Design the piece that closes a robot cleaner's sliding bumper from below and keeps it on the chassis. Origin on the floor under the robot's centre, front at -y.

- Bumper: lower edge at z 18.2, outer radius 145, ending on the line (±133.5, -0.5) to (±145, 3). Six bosses for 2.2 tapping screws at radius 140, at ±16.7°, ±48.8° and ±84.3° from the front. A gate mark may stand on its edge within 6 mm of the middle.
- Chassis lugs: z 18.5 to 21, at ±27° and ±62.6°. The outer two have slots 4.0 x 6.6 (long in y), centred at (±121, -63), which must limit travel to 3 mm backwards.
- Chassis foot: radius 129.5 about (0, -1).
- Floor sensors, frames 27.6 x 10, at (0, -132.3) and, turned 76°, at (±124, -33): never covered.
- Brush arms sweep radius 18.5 about (±90.3, -74.5), with their tops at z 14.1 or lower.
- Nothing below z 15.
- 50,000 yearly.

The strip has to pass under the chassis lugs, so that the bumper cannot lift off, and still stay above 15 mm. That leaves z 15.2 to 18.2: a flat ring 3 thick with 0.3 of play under the lugs. It reaches in to radius 133.5, which just leaves the 3 mm stroke before the chassis foot.

Two pegs of 3.6 stand up into the slots. In a slot 6.6 long they travel 6.6 - 3.6 = 3.0 mm, so the strip carries both end stops.

Notches free the three floor sensors even with the bumper pushed in; at the front 4.5 mm of width is left in the middle, and 3.6 at the notch's corners. Conical cuts leave room over the brush arms. Screw heads sink into 1.8 deep recesses, so none catches on a sill, and the outer lower edge is rounded by 1.2. A 0.6 deep pocket takes the bumper's gate mark.

ABS, injection moulded. All features face up or down, so a plain two-plate mould does it.

The part in CadQuery (millimetres):

```python
"""Bumper strip."""

import math
import cadquery as cq

SIDES = (1, -1)  # left, right
WALL = 2.5
GATE_SINK = 0.6
CLEAR_S = 2.4
LEDGE = 18.5
DISH = (89, -72)
BUMPER_R = 145
STRIP_R = 133.5
STRIP_Z = 15.2
BUMPER_Z = 18.2
BUMPER_END = [(133.5, -0.5), (145, 3)]
STRIP_SCREW_R, STRIP_SCREW_ANGLES = 140, (16.7, 48.8, 84.3)
PEG = (121, -64.5)
PEG_D = 3.6
STRIP_H = BUMPER_Z - STRIP_Z


def polar(radius, angle):
    """A place at that angle from straight ahead, towards the left."""
    return radius * math.sin(math.radians(angle)), -radius * math.cos(math.radians(angle))


def pair(x, y):
    return [(x, y), (-x, y)]


def level(z):
    return cq.Workplane("XY", origin=(0, 0, z))


STRIP_SCREWS = [polar(STRIP_SCREW_R, s * a) for s in SIDES for a in STRIP_SCREW_ANGLES]


def ahead_of_bumper_ends():
    (x0, y0), (x1, y1) = BUMPER_END
    half = [(2 * x0 - x1, 2 * y0 - y1), (2 * x1 - x0, 2 * y1 - y0), (2 * x1 - x0, -160)]
    points = half + [(-x, y) for x, y in reversed(half)]
    return level(STRIP_Z).polyline(points).close().extrude(STRIP_H)


def side_notch():
    points = [(120, -15), (137.4, -16.5), (134.8, -35), (129.5, -52), (115, -52)]
    notch = level(STRIP_Z).polyline(points).close().extrude(STRIP_H)
    for (x, y), radius in zip(points[1:4], (2, 60, 2)):
        corner = cq.selectors.NearestToPointSelector((x, y, (STRIP_Z + BUMPER_Z) / 2))
        notch = notch.edges(corner).fillet(radius)
    return notch


strip = (
    cq.Workplane("XZ")
    .moveTo(STRIP_R, STRIP_Z)
    .lineTo(BUMPER_R - 1.2, STRIP_Z)
    .tangentArcPoint((BUMPER_R, STRIP_Z + 1.2), relative=False)
    .lineTo(BUMPER_R, BUMPER_Z)
    .lineTo(STRIP_R, BUMPER_Z)
    .close()
    .revolve(360, (0, 0, 0), (0, 1, 0))
    .intersect(ahead_of_bumper_ends())
)

# for the drop sensors
front_notch = (
    level(STRIP_Z)
    .center(0, -130.5)
    .box(35, 20, STRIP_H, centered=(True, True, False))
    .edges("|Z")
    .fillet(2)
)
left_notch = side_notch()
strip = strip.cut(front_notch).cut(left_notch).cut(left_notch.mirror("YZ"))

dish = (
    cq.Workplane("XZ")
    .polyline([(0, STRIP_Z), (22, STRIP_Z), (20, STRIP_Z + 1.2), (20, BUMPER_Z), (0, BUMPER_Z)])
    .close()
    .revolve(360, (0, 0, 0), (0, 1, 0))
)
for x, y in pair(*DISH):
    strip = strip.cut(dish.translate((x, y, 0)))

pegs = level(BUMPER_Z).pushPoints(pair(*PEG)).circle(PEG_D / 2).extrude(LEDGE + WALL - 0.3 - BUMPER_Z)
strip = strip.union(pegs)

# a pocket for the vestige of the bumper's gate
gate_pocket = (
    level(BUMPER_Z - GATE_SINK)
    .center(0, (0.6 - BUMPER_R - STRIP_R) / 2)
    .box(12, BUMPER_R - 0.6 - STRIP_R, GATE_SINK, centered=(True, True, False))
    .edges("|Z")
    .fillet(1)
)
strip = strip.cut(gate_pocket)

screw_heads = level(STRIP_Z).pushPoints(STRIP_SCREWS).circle(2.3).extrude(1.8)
screw_holes = level(STRIP_Z).pushPoints(STRIP_SCREWS).circle(CLEAR_S / 2).extrude(STRIP_H)
strip = strip.cut(screw_heads).cut(screw_holes)

result = strip
```
